- Joins a camera head to the lift flange above it, and carries the head's cable sockets. One stands on each side of the lift.
- Datum: lift axis; x outward, y along the bed.
- Flange: underside 26 mm above the head, ending at x = 260. M6 screws come down at x = 145 and 245, y = ±76.
- Head: thin sheet top, reaching x = 390. M6 screws come up at x = 222 and 340, y = ±76. A 30 × 100 mm opening is centred on x = 315.
- Three cable feed-throughs at x = 315, y = −35, 0 and 35: 16 mm thread, 10 mm long, with a 5 mm nut below. Plugs go on from above and from inside the head.
- Load: half of a 210 N head, started and stopped sideways.
- Light weight matters, since it is lifted each time.
- 120 a year.

The sockets need a thin roof, while the screws need thick metal. A hollowed plate gives both. It measures 232 × 170 × 26 mm and is milled from below with a pocket 220 × 134 mm and 23 mm deep.

The roof left over is 3 mm. With its 5 mm nut, that uses 8 of the feed-through's 10 mm. Three 16.5 mm holes take the sockets beyond the flange's end, where plugs can be reached from above, and the open pocket lets the inner plugs pass into the head.

The long walls are 18 mm thick and hold all eight M6 threads on their centreline. The end walls are only 6 mm. Milling removes about two thirds of the metal: a solid block would weigh 2.8 kg, and this weighs 0.9 kg. Aluminium machines quickly, and anodising protects it in damp air. The wide base spreads the head's sideways jerks over its thin sheet top.

CAD program (CadQuery, mm):

```python
"""Riser. Origin in the middle of its underside, 244 mm outward from the lift axis; z up, toward the flange."""

import cadquery as cq

BOTH = (-1, 1)


def square(x, y, centre=(0, 0)):
    """The four corners of a hole pattern, x by y."""
    return [(centre[0] + i * x / 2, centre[1] + j * y / 2) for i in BOTH for j in BOTH]


def row(count, pitch, middle=0):
    return [middle + (k - (count - 1) / 2) * pitch for k in range(count)]


RISER_X, RISER_L, RISER_D, RISER_H, RISER_POCKET = 244, 232, 170, 26, (220, 134, 23)
RISER_UPPER, RISER_LOWER = square(100, 152, (-49, 0)), square(118, 152, (37, 0))
SOCKET_X = 315
SOCKET_YS = row(3, 35)
SOCKET_THREAD = 16

pocket = (
    cq.Workplane("XY")
    .box(*RISER_POCKET, centered=(True, True, False))
    .edges("|Z")
    .fillet(10)
)

riser = (
    cq.Workplane("XY")
    .box(RISER_L, RISER_D, RISER_H, centered=(True, True, False))
    .edges("|Z")
    .fillet(3)
    .cut(pocket)
    .faces(">Z")
    .workplane(origin=(0, 0, RISER_H))
    .pushPoints(RISER_UPPER + RISER_LOWER)
    .hole(6)  # threads at their major diameter
    .faces(">Z")
    .workplane(origin=(0, 0, RISER_H))
    .pushPoints([(SOCKET_X - RISER_X, y) for y in SOCKET_YS])
    .hole(SOCKET_THREAD + 0.5)
)

result = riser
```
